Job: a thumb for a toy robot's gripping hand. The child sets it by hand against four fingers, and it stays where it is put.

Datum: the axis of its pivot pin, with y = 0 at the palm's rear cheek and y running forward, in mm. The pin is steel, 3 mm, and fixed in the palm. The palm's front wall stands at y 14.4, but only down to about 4 mm below the pin; lower down the thumb is free. An O-ring, 2.8 × 1, is to sit between pin and thumb at the rear and give about 0.02 N m of friction. The thumb swings through 34°. The fingertips end 36 to 45 mm below the pin, and together the fingers are about 34 mm wide.

It is handled all the time and must have no sharp edges in front. The colour is green. We need 100,000 a year.

A child's hand sets the pace here: light loads, constant handling and a friction pivot. Green ABS, injection moulded, needs no paint that could rub off.

The thumb is 14 mm wide, which leaves 0.4 mm between the palm's cheeks, and reaches 31 mm below the pin. That is 36 − 31 = 5 mm short of the fingertips: it closes on what the hand holds, but it can't pinch anything thin. Solid, it would sink and cool slowly. It is therefore cored from behind, and the open side faces the rear. The front wall is 1.8 mm, at the last joint too: there the core goes 1 mm deeper, or the wall would be 2.8 mm and could sink in plain sight. The head round the pin stays solid, up to 6 mm thick; it cools last and can sink, mostly out of sight behind the palm's front wall. The front edges are bevelled. Below the palm the last joint stands 1 mm prouder, where no wall limits it.

The bore is 3.2 mm at the front and widens to about 3.5 mm toward the back with its draft, so the core pin pulls out cleanly. A gland at the rear, 4.6 mm across and 2.8 mm deep, holds two O-rings. Round a 3 mm pin it leaves (4.6 − 3) / 2 = 0.8 mm for a 1 mm cord. At that 20 % squeeze each ring presses with about 0.6 N per mm of its 12 mm length, or 7 N. Dry rubber on steel has a friction coefficient near 1, so at the pin's radius that gives 7 × 1.5 = 10.5 N mm, about 0.01 N m. One ring would hold the thumb's own weight, which needs less than 0.001 N m, in any position, but it would give only half of the 0.02 N m asked. Two give 2 × 10.5 = 21 N mm, about 0.02 N m. Squeezed, each cord is about 1.2 mm wide, so the pair takes 2.4 mm of the gland's 2.8 mm.

CAD program (build123d, mm):

```python
"""Thumb. The pin's axis lies at x = -18, z = -93.5; y = 0 is the back, and the front looks toward -y."""

import math
from functools import cache
from build123d import *

WALL = 1.8
DRAFT = 1.0
PIN_DRAFT = 0.8
FRONT = Plane.XZ
THUMB_PIVOT = (-18, -93.5)
THUMB = [(-23.4, -90.6, 0.5), (-14, -89.5, 4), (-15.5, -100, 1), (-20.5, -109), (-17, -117, 1.5), (-19, -122.5, 1), (-26, -124.5, 1.5), (-30.5, -117.5, 1), (-31.3, -111, 1.5), (-27.5, -107)]
THUMB_POCKET = [(-22.5, -99, 0.6), (-17.5, -100, 0.6), (-22.4, -109), (-18.9, -117, 0.6), (-20.3, -121, 0.6), (-25.3, -122.4, 0.6), (-28.8, -117, 0.6), (-29.4, -111.6, 0.6), (-26, -108)]
THUMB_WIDTH = 14
KNUCKLE_PIN, KNUCKLE_GLAND = 3, (4.6, 2.8)  # two O-rings in the gland grip the pin


def spot(plane, u, v, h=0.0):
    return plane.from_local_coords((u, v, h))


def grown(points, by):
    """A polygon (u, v, corner radius) with its sides moved outward."""
    turn = math.copysign(1, sum(a[0] * b[1] - a[1] * b[0] for a, b in zip(points, [*points[1:], points[0]])))
    out = []
    for a, p, b in zip([points[-1], *points], points, [*points[1:], points[0]]):
        e, f = Vector(p[0] - a[0], p[1] - a[1]).normalized(), Vector(b[0] - p[0], b[1] - p[1]).normalized()
        move = Vector(e.Y + f.Y, -e.X - f.X) * (turn * by / (1 + e.dot(f)))
        radius = max(p[2] + by * math.copysign(1, turn * e.cross(f).Z), 0.3) if len(p) > 2 and p[2] else 0
        out.append((p[0] + move.X, p[1] + move.Y, radius))
    return out


def contour(points, place):
    """The wire of a polygon (u, v, corner radius); place turns u and v into a point."""
    corners = []
    for a, p, b in zip([points[-1], *points], points, [*points[1:], points[0]]):
        c = Vector(p[0], p[1])
        if len(p) < 3 or not p[2]:
            corners.append([c])
            continue
        e, f = Vector(a[0], a[1]) - c, Vector(b[0], b[1]) - c
        half = math.radians(e.get_angle(f)) / 2
        cut = min(p[2] / math.tan(half), 0.48 * e.length, 0.48 * f.length)
        radius = cut * math.tan(half)
        e, f = e.normalized(), f.normalized()
        corners.append([c + e * cut, c + (e + f).normalized() * (radius / math.sin(half) - radius), c + f * cut])
    corners = [[place(p.X, p.Y) for p in corner] for corner in corners]
    edges = []
    for corner, following in zip(corners, [*corners[1:], corners[0]]):
        edges += [Edge.make_three_point_arc(*corner)] if len(corner) > 1 else []
        edges.append(Edge.make_line(corner[-1], following[0]))
    return Wire(edges)


def prism(points, plane, h0, h1, draft=DRAFT):
    """A polygon at height h0, extruded to h1; it narrows by the draft on the way (widens, if that is negative)."""
    low = contour(points, lambda u, v: spot(plane, u, v, h0))
    if not draft:
        return Solid.extrude(Face(low), plane.z_dir * (h1 - h0))
    high = contour(grown(points, -abs(h1 - h0) * math.tan(math.radians(draft))), lambda u, v: spot(plane, u, v, h1))
    return Solid.make_loft([low, high], ruled=True)


def peg(plane, at, h0, h1, d, draft=DRAFT):
    """A round pin of diameter d at height h0, which narrows by the draft toward h1."""
    base = Plane(spot(plane, *at, h0), plane.x_dir.rotate(Axis((0, 0, 0), plane.z_dir), 37), plane.z_dir * math.copysign(1, h1 - h0))
    if not draft:
        return Solid.make_cylinder(d / 2, abs(h1 - h0), base)
    return Solid.make_cone(d / 2, d / 2 - abs(h1 - h0) * math.tan(math.radians(draft)), abs(h1 - h0), base)


def digit(outline, pockets, pivot, width):
    """A finger or thumb with bevelled edges, cored from behind; y = 0 is its back."""
    with BuildPart() as part:
        add(prism(outline, FRONT, 0, width - 1, PIN_DRAFT))
        add(prism(grown(outline, -(width - 1) * math.tan(math.radians(PIN_DRAFT))), FRONT, width - 1, width, 18))
        add([prism(pocket, FRONT, 0, width - WALL, PIN_DRAFT) for pocket in pockets], mode=Mode.SUBTRACT)
        add([peg(FRONT, pivot, 0, KNUCKLE_GLAND[1], KNUCKLE_GLAND[0], 0), peg(FRONT, pivot, width, 0, KNUCKLE_PIN + 0.2, -PIN_DRAFT)], mode=Mode.SUBTRACT)
    return part.part


@cache
def make_thumb():
    with BuildPart() as part:
        add(digit(THUMB, [THUMB_POCKET], THUMB_PIVOT, THUMB_WIDTH))
        add(prism(grown(THUMB[3:], -0.7), FRONT, THUMB_WIDTH, THUMB_WIDTH + 1, 18))  # its last joint
        add(prism(grown(THUMB[3:], -0.7 - WALL), FRONT, 0, THUMB_WIDTH + 1 - WALL, PIN_DRAFT), mode=Mode.SUBTRACT)  # the core follows it
    return part.part


result = make_thumb()
```
